Inside the steel guide of a bath grab rail lies a thin plastic liner, and this small part keeps it from being dragged out when the clamp is released. It also closes the hole that it sits in. Depths are from the guide's outer upper face.

- Hole: 8 mm, through a 3.5 mm steel roof, powder-coated.
- Liner: 8.4 mm hole in line with the first, roof 1.15 mm thick, lying up to 0.3 mm below the steel.
- A sliding arm passes beneath and can rise to 4.65 mm deep. It must never touch.
- Drag from the liner: up to 350 N sideways, while the arm presses it up against the steel.
- Users' hands pass over the outside, which is wet and often wiped.
- It goes in by hand pressure or a light press, and has to come out for service.
- Quantity: 30,000 a year.

The stem has to reach into the liner, which starts up to 3.8 mm down, and stay above the slider at 4.65 mm. I make it 4.55 mm long, so it catches at least 0.75 mm of the liner, 0.2 mm of that on the tapered lead, and clears the slider by 0.1 mm.

Acetal is springy enough for a press fit and does not rust. The stem is 8.1 mm, 0.1 mm over the hole, with a small lead at its tip. It is hollow with a 1.2 mm wall, which lets it yield inward as it is pressed and keeps the moulding free of a thick core. Its section is 26 mm², so 350 N shears it at about 13 MPa.

The catch is weaker, and it sets the stem's length and its lead. With the liner up against the steel, a 4.4 mm stem with a lead 0.5 mm high would have only 0.4 mm of the catch at full diameter, and 350 N would bear on it at 350 / (0.4 × 8.1) = 108 MPa, where acetal yields at about 65 MPa. The coat, about 0.08 mm on each face of the roof, lifts the plug and lowers the liner, which takes another 0.16 mm. So the lead is only 0.2 mm high and the stem 4.55 mm long: that leaves 4.55 − 0.2 − 3.66 = 0.69 mm at full diameter on a coated guide, and 350 / (0.69 × 8.1) = 63 MPa. The lead still narrows the tip to 7.5 mm, which enters the coated hole at about 7.84 mm. The stem clears the slider by 0.1 mm on bare steel, and by more under the coat. This is little to spare, so the 350 N drag belongs in the test below.

The head is a shallow dome, 16.5 mm across, 1.6 mm high and 0.8 mm at the rim, which leaves little to catch a hand or cloth. The mould parts under the head, with the gate at the rim.

The press is light and the coat alters the hole, so retention needs a test on coated guides, with the liner pressed up against the steel and dragged at 350 N.

The model, in FreeCAD:

```python
"""Hole plug."""

import math

import FreeCAD as App
import Part
from FreeCAD import Vector

GUIDE_WALL = 3.5  # the steel roof that the hole goes through
PLUG_HEAD_D = 16.5
PLUG_HEAD_H = 1.6
PLUG_HOLE_D = 8
PLUG_DEEP = GUIDE_WALL + 1.05  # ends 0.1 above the slider at its highest
PRESS = 0.1  # its stem is so much over the hole, before coating
STEM_WALL = 1.2  # the stem is hollow

r, rim = (PLUG_HOLE_D + PRESS) / 2, 0.8
head_r = PLUG_HEAD_D / 2
rise = PLUG_HEAD_H - rim
dome_r = (head_r**2 + rise**2) / (2 * rise)  # level at the axis, down to the rim
dome_mid = Vector(head_r / 2, 0, PLUG_HEAD_H - dome_r + math.sqrt(dome_r**2 - (head_r / 2) ** 2))

points = [
    Vector(0, 0, PLUG_HEAD_H),
    Vector(0, 0, 0),
    Vector(r - STEM_WALL, 0, 0),
    Vector(r - STEM_WALL, 0, -PLUG_DEEP),
    Vector(r - 0.3, 0, -PLUG_DEEP),
    Vector(r, 0, 0.2 - PLUG_DEEP),  # a short lead, as the full diameter above it holds the liner
    Vector(r, 0, 0),
    Vector(head_r, 0, 0),
    Vector(head_r, 0, rim),
]
dome = Part.Arc(points[-1], dome_mid, points[0]).toShape()
profile = Part.Face(Part.Wire(Part.makePolygon(points).Edges + [dome]))

result = profile.revolve(Vector(0, 0, 0), Vector(0, 0, 1), 360)
Part.show(result)
```
